The housing joins the last two axes of a welding robot, which cross at right angles; that crossing is the datum. On one side, 40 mm out, it bolts to the output of the bending axis: 92 mm across, eight M8 on a 70 mm circle. In front, 110 mm out, it carries the reducer of the tool axis: 112 mm case, 92 mm pilot, twelve M5 on a 102 mm circle. A pair of greased mitre gears, 40 mm in pitch diameter, meets inside. Their shafts run in 28 × 8 mm bearings, 32 to 40 mm out on the side and 52 to 60 mm out in front. The gears must be fitted by hand after the housing is on. Peak torque is 600 N m in bending and 300 N m at the tool, with spatter outside. Twenty a year.

Two crossing drums with a gear room between them call for a casting, and at 20 a year that means sand. I use cast iron, with both axes in the parting plane, so each drum leaves the mould with a degree of draft on its ends. Two cores form the inside.

The hub is about 120 mm across around a 92 mm room, which leaves 14 mm of wall. The room is open on the side opposite the bending axis's output, so the gears and M8 screws go in from there. That rim is faced for a lid, with an O-ring recess and six M4 threads. The M8 screws clamp a 12 mm floor.

All seats are machined after casting, as the gears depend on them. At the front drum's root, 80 mm outside and 46 mm inside, 600 N m gives about 13 MPa.

CAD program (CadQuery, mm):

```python
"""Wrist housing."""

import math
import cadquery as cq

FLANGE_REACH = 175
STOCK = 3
RECESS = 4

WRIST_HUB, WRIST_INNER, WRIST_OUTER = 60, -40, 45
WRIST_ROOM, WRIST_RING, WRIST_FLOOR = 92, 94, 12
WRIST_CIRCLE, WRIST_SCREWS, WRIST_BEARING_X = 106, 6, 52

TOOL_THICK = 25  # ISO 9409-1-80-6-M8

J5_CARRIER, J5_OUT_CIRCLE, J5_OUT_SCREWS, J5_OUT_THREAD = 92, 70, 8, 8
J6_SIZE, J6_PILOT, J6_CIRCLE, J6_SCREWS, J6_THREAD = 112, 92, 102, 12, 5
J6_SPIGOT, J6_LENGTH = 8, 40
J6_SEAT = FLANGE_REACH - TOOL_THICK - J6_LENGTH

MARK_WIDTH, MARK_DEPTH, MARK_LENGTH = 4, 2, 6  # zero marks: in the pose as drawn, a notch in each link faces a groove in its reducer's case
FACE_RING_CORD, FACE_RING_DEPTH = 2, 1.5  # O-ring in the mouth of a bore, squeezed by a quarter
O_RING_CORD = 2
CLEARANCE = {3: 3.4, 4: 4.5, 5: 5.5, 6: 6.6, 8: 9, 10: 11, 12: 13.5, 16: 17.5, 20: 22, 24: 26}

WRIST_FACE = (0, WRIST_INNER, 0)


def turned(plane, origin, *profile):
    """Revolves corners (diameter, z) or (diameter, z, blend radius) about the plane's y axis."""
    points = [(c[0] / 2, c[1]) for c in profile]
    half = cq.Sketch().polygon(points + points[:1])
    for d, z, radius in (c for c in profile if len(c) == 3):
        corner = cq.selectors.NearestToPointSelector((d / 2, z, 0))
        half = half.reset().vertices(corner).fillet(radius)
    return cq.Workplane(plane, origin=origin).placeSketch(half.reset()).revolve(360, (0, 0, 0), (0, 1, 0))


def lying_drum(plane, parting, origin, *profile):
    """A turned shape whose axis lies in the parting: both its ends fall away from there by one degree."""
    radius, z0, z1 = max(c[0] for c in profile) / 2 + 1, profile[0][1], profile[-1][1]
    lean = radius * math.tan(math.radians(1))
    draft = (
        cq.Workplane(parting, origin=origin)
        .polyline([(0, z0 + 0.1), (radius, z0 + lean), (radius, z1 - lean),
                   (0, z1 - 0.1), (-radius, z1 - lean), (-radius, z0 + lean)])
        .close()
        .extrude(radius, both=True)
    )
    return turned(plane, origin, *profile).intersect(draft)


def seat(plane, origin, d, rise, lead=0):
    """A round machined face on the plane, cleared for rise above it. A bore that locates has a lead-in of 30 degrees, so deep."""
    base = cq.Workplane(plane, origin=origin)
    tool = base.circle(d / 2).extrude(rise)
    if lead:
        mouth = cq.Solid.makeCone(
            d / 2, d / 2 + (lead + 1) * math.tan(math.radians(30)), lead + 1,
            base.plane.toWorldCoords((0, 0, rise - lead - 1)), base.plane.zDir,
        )
        tool = tool.union(mouth)
    return tool


def holes(plane, origin, d, depth, circle, count, start):
    return (
        cq.Workplane(plane, origin=origin)
        .polarArray(circle / 2, start, 360, count)
        .circle(d / 2)
        .extrude(depth)
    )


width = WRIST_OUTER - WRIST_INNER
hub = lying_drum(
    "back", "ZY", WRIST_FACE,
    (0, -RECESS - STOCK), (2 * WRIST_HUB - 4, -RECESS - STOCK, 4), (2 * WRIST_HUB + 4, width / 2, 150),
    (2 * WRIST_HUB, width + STOCK, 3), (0, width + STOCK),
)
barrel = lying_drum(
    "YX", "ZX", (0, 0, 0),
    (0, 30), (78, 30), (80, 66, 20), (J6_SIZE + 3, 90, 10), (J6_SIZE + 3, J6_SEAT + STOCK), (0, J6_SEAT + STOCK),
)
wrist = hub.union(barrel)

hub_core = turned(
    "back", WRIST_FACE,
    (0, WRIST_FLOOR + 2), (WRIST_ROOM, WRIST_FLOOR + 2, 3), (WRIST_ROOM, 140), (0, 142),
)
barrel_core = turned("YX", (0, 0, 0), (0, 66), (46, 66, 4), (70, 96), (70, 160), (0, 162))
wrist = wrist.cut(hub_core).cut(barrel_core)

WRIST_SEATS = [
    seat("XZ", (0, WRIST_INNER - RECESS, 0), 2 * WRIST_HUB + 2, 6),
    seat("XZ", WRIST_FACE, J5_CARRIER, RECESS + 1, lead=0.8),
    seat("XZ", (0, WRIST_INNER + 8, 0), 28, 9, lead=0.8),
    seat("XZ", (0, WRIST_INNER + WRIST_FLOOR + 3, 0), 25, 8),
    seat("ZX", (0, WRIST_OUTER, 0), 2 * WRIST_HUB + 6, 18),
    seat("ZX", (0, WRIST_OUTER - FACE_RING_DEPTH, 0), WRIST_RING + 2 * FACE_RING_CORD, 2),
    seat("YZ", (J6_SEAT, 0, 0), J6_SIZE + 8, 6),
    seat("YZ", (J6_SEAT - J6_SPIGOT - 1, 0, 0), J6_PILOT, J6_SPIGOT + 2, lead=O_RING_CORD),
    seat("YZ", (WRIST_BEARING_X, 0, 0), 27.99, 16, lead=2),  # 27.99 JS7 is 28 M7
    seat("YZ", (WRIST_ROOM / 2 - 3, 0, 0), 25, 10),
]
for tool in WRIST_SEATS:
    wrist = wrist.cut(tool)

# Bolt circles straddle the x axis of their plane
wrist = (
    wrist
    .cut(holes("XZ", WRIST_FACE, CLEARANCE[J5_OUT_THREAD], -WRIST_FLOOR,
               J5_OUT_CIRCLE, J5_OUT_SCREWS, 180 / J5_OUT_SCREWS))
    .cut(holes("XZ", (0, WRIST_INNER + WRIST_FLOOR, 0), 15, -3,
               J5_OUT_CIRCLE, J5_OUT_SCREWS, 180 / J5_OUT_SCREWS))
    .cut(holes("XZ", (0, WRIST_OUTER, 0), 4, 9, WRIST_CIRCLE, WRIST_SCREWS, 180 / WRIST_SCREWS))
    .cut(holes("YZ", (J6_SEAT, 0, 0), J6_THREAD, -10, J6_CIRCLE, J6_SCREWS, 180 / J6_SCREWS))
)

# Zero mark, running out at the rim of the hub
notch = (
    cq.Workplane("XZ", origin=(-(WRIST_HUB - 2), WRIST_INNER - RECESS + MARK_DEPTH, 0))
    .slot2D(2 * MARK_LENGTH, MARK_WIDTH)
    .extrude(MARK_DEPTH + 1)
)
wrist = wrist.cut(notch)

result = wrist
```
